Reduction gear for a toy-sized robot gearbox, used in two places on 2 mm steel pins.

- Input: either an 8-tooth pinion at 12.5 mm centres or a 10-tooth ring at 13 mm. Both have module 0.5, 20°, profile shift +0.5.
- Output: a 42-tooth wheel at 13 mm, shift −0.5.
- Axial room between thrust faces: 5.3 mm.
- An identical gear turns on the next pin, 13 mm away and offset 2.5 mm along the axis. The two must mesh without their wheels touching.
- A 3.85 mm boss stands round that next pin.
- In the second place there are two such output wheels, on opposite sides of the gear. Both begin 2.65 mm from its inner face.
- Torque: up to 48 N mm for a moment when a road wheel is held, possibly on one tooth.
- Greased, indoors; 12,000 a year.

The centre distances settle the teeth: 2 × 12.5 / 0.5 − 8 = 42 for the input, and 2 × 13 / 0.5 − 42 = 10 for the output. The shifts mirror the partners', −0.5 and +0.5. Without its shift, the 10-tooth ring would be undercut.

Acetal runs on a greased steel pin without a bush, and moulding makes both rings in one piece. They lie in the same mould half, so they run true to each other.

The big ring is 1.4 mm wide, which leaves 1.1 mm to its twin at the 2.5 mm offset. Its 21.5 mm tip circle clears the next boss by 0.3 mm. The small ring takes the other 3.6 mm and overlaps each output wheel in the second place by 2.35 mm. A held wheel can put 48 / 2.5 = 19 N on one tooth, or 6 × 19 × 0.9 / (2.35 × 0.89²) = 55 MPa at its root. That is near acetal's limit, so it needs a test.

The long 2.1 mm bore keeps the rim from cocking more than 0.22 mm.

The model, in build123d:

```python
"""Compound gear."""

import math
from build123d import *

BOSS_D = 4.4
MODULE, PRESSURE_ANGLE, BACKLASH = 0.5, 20, 0.1
SHIFT = 0.5  # plus on the small ring, minus on the big one
SMALL_TEETH = 10
WHEEL_TEETH = 42
SMALL_TIP_D = 6.3
WHEEL_TIP_D = MODULE * (WHEEL_TEETH + 2 - 2 * SHIFT)
BIG_W = 1.4
SMALL_W = 3.6
WEB_D = 15.6
WEB_RECESS = 0.4
GATE_CIRCLE = 5.2
GEAR_BORE = 2.1  # greased; on its 2 mm pin the gear's rim can cock 0.22


def polar(radius, degrees):
    return radius * math.cos(math.radians(degrees)), radius * math.sin(math.radians(degrees))


def gear_outline(teeth, shift, tip_d):
    """Involute teeth with round roots; one tooth lies on +x."""
    alpha = math.radians(PRESSURE_ANGLE)
    pitch = MODULE * teeth / 2
    base, root = pitch * math.cos(alpha), pitch + MODULE * (shift - 1.25)
    tip = tip_d / 2
    thick = MODULE * (math.pi / 2 + 2 * shift * math.tan(alpha)) - BACKLASH / 2

    def half(r):
        roll = math.acos(min(base / r, 1))
        return math.degrees(thick / (2 * pitch) + math.tan(alpha) - alpha - math.tan(roll) + roll)

    foot = root + MODULE / 4
    radii = [foot + (tip - foot) * k / 4 for k in range(5)]
    step = 360 / teeth
    with BuildSketch() as outline:
        with BuildLine():
            for a in [step * k for k in range(teeth)]:
                Spline(*[polar(r, a - half(r)) for r in radii])
                Line(polar(tip, a - half(tip)), polar(tip, a + half(tip)))
                Spline(*[polar(r, a + half(r)) for r in radii[::-1]])
                ThreePointArc(polar(foot, a + half(foot)), polar(root, a + step / 2), polar(foot, a + step - half(foot)))
        make_face()
    return outline.sketch


def web_recess(z):
    """Sunk into the face at z between hub and rim, less three pads for the gate."""
    with BuildPart() as recess:
        with BuildSketch(Plane.XY.offset(z - WEB_RECESS)):
            Circle(WEB_D / 2)
            Circle(BOSS_D / 2 + 0.4, mode=Mode.SUBTRACT)
            with PolarLocations(GATE_CIRCLE, 3):
                Circle(1.2, mode=Mode.SUBTRACT)
        extrude(amount=2 * WEB_RECESS)
        fillet(recess.faces().filter_by(Plane.XY).edges(), 0.3)
    return recess.part


def bore(d, start, end):
    """A through bore along z, with a lead-in at its start, where the pin or shaft enters."""
    with BuildPart() as plug:
        with BuildSketch(Plane.XZ):
            Polygon((0, start), (d / 2 + 0.15, start), (d / 2, start + math.copysign(0.2, end - start)), (d / 2, end), (0, end), align=None)
        revolve(axis=Axis.Z)
    return plug.part


with BuildPart() as gear:
    extrude(gear_outline(WHEEL_TEETH, -SHIFT, WHEEL_TIP_D), BIG_W, dir=(0, 0, 1))
    extrude(gear_outline(SMALL_TEETH, SHIFT, SMALL_TIP_D), BIG_W + SMALL_W, dir=(0, 0, 1))
    add(web_recess(0), mode=Mode.SUBTRACT)
    add(bore(GEAR_BORE, 0, BIG_W + SMALL_W), mode=Mode.SUBTRACT)

result = gear.part
```
